Design the hub on which a sweeping head swings, one at each side of the machine; 600 a year.

The chassis side is a fixed steel pin, 16 mm in diameter and 40 mm long between its inner shoulder and its head. The moving side is the head's steel side plate, 5 mm thick, whose near face lies 12 mm from that shoulder. You may choose the hole in the plate.

Two plastic flanged bushes run on the pin: 18 mm outside, 12 mm long overall, with a flange 24 mm across and 1 mm thick. Leave 2 mm at each end beyond the flanges, since the welded head varies in width.

The hub turns slowly through 22.5°. With the lifting drive stalled it takes up to 1,350 N across the pin. Grit and water reach it.

The length follows from the pin: 40 mm, less two flanges, twice 2 mm of float and 0.3 mm of play, leaves 33.7 mm.

A 5 mm plate alone is too narrow to hold two bushes, so a turned S235 tube goes through it and is welded in. Mild steel welds easily to the plate, and the bushes take the wear.

The outside is 28 mm. Each end has an 18 mm seat, 13 mm deep, which leaves a 5 mm wall. The bore between the seats is 17 mm and clears the pin. The bushes' bodies are 11 mm long, so they seat on their flanges and not on the bottom.

The bush nearer the plate takes about 990 N, or 990 / (16 × 12) = 5.2 N/mm², light for plastic at this slow swing. The plate lies 8.85 to 13.85 mm from the tube's inner end, so its weld runs round the inner seat and draws the bore in. This seat is therefore reamed to 18 H7 after welding, and its bore is checked before the bush is pressed in.

The part in CadQuery (millimetres):

```python
"""Head pivot. z = 0 is the tube's inner end, 3.15 mm from the pin's inner shoulder when the play is shared equally."""

import cadquery as cq

PIVOTS = {"arm": ((20, 110), (30, 22), (23, 16.5, 30, 1.5)), "head": ((16, 40), (28, 17), (18, 12, 24, 1))}
PIVOT_PLAY = 0.3
PIVOT_FLOAT = {"arm": 0, "head": 2}  # to each side; shims take it up at the head's right pivot, and the left one floats


def stepped(start, *lands, inside=False, edge=0.5):
    """Radius and z along a shaft or bore, from each land's diameter and end, with the outer corners chamfered."""
    way, points = -1 if inside else 1, []
    for k, (d, end) in enumerate(lands):
        free = [not 0 <= n < len(lands) or way * (d - lands[n][0]) > 3 * edge for n in (k - 1, k + 1)]
        points += [(d / 2 - way * edge, start), (d / 2, start + edge)] if free[0] else [(d / 2, start)]
        points += [(d / 2, end - edge), (d / 2 - way * edge, end)] if free[1] else [(d / 2, end)]
        start = end
    return points


def revolved(outside, inside):
    """A turned body."""
    return cq.Workplane("XZ").polyline(outside + inside[::-1]).close().revolve(360, (0, 0, 0), (0, 1, 0))


def pivot_profile(name):
    """Leaves room on the pin for two bushes' flanges and some play."""
    (_, pin), (outside, hollow), (seat, depth, _, flange) = PIVOTS[name]
    length = pin - 2 * (flange + PIVOT_FLOAT[name]) - PIVOT_PLAY
    return stepped(0, (outside, length)), stepped(0, (seat, depth + 1), (hollow, length - depth - 1), (seat, length), inside=True)


name = "head"

tube = revolved(*pivot_profile(name))

result = tube
```
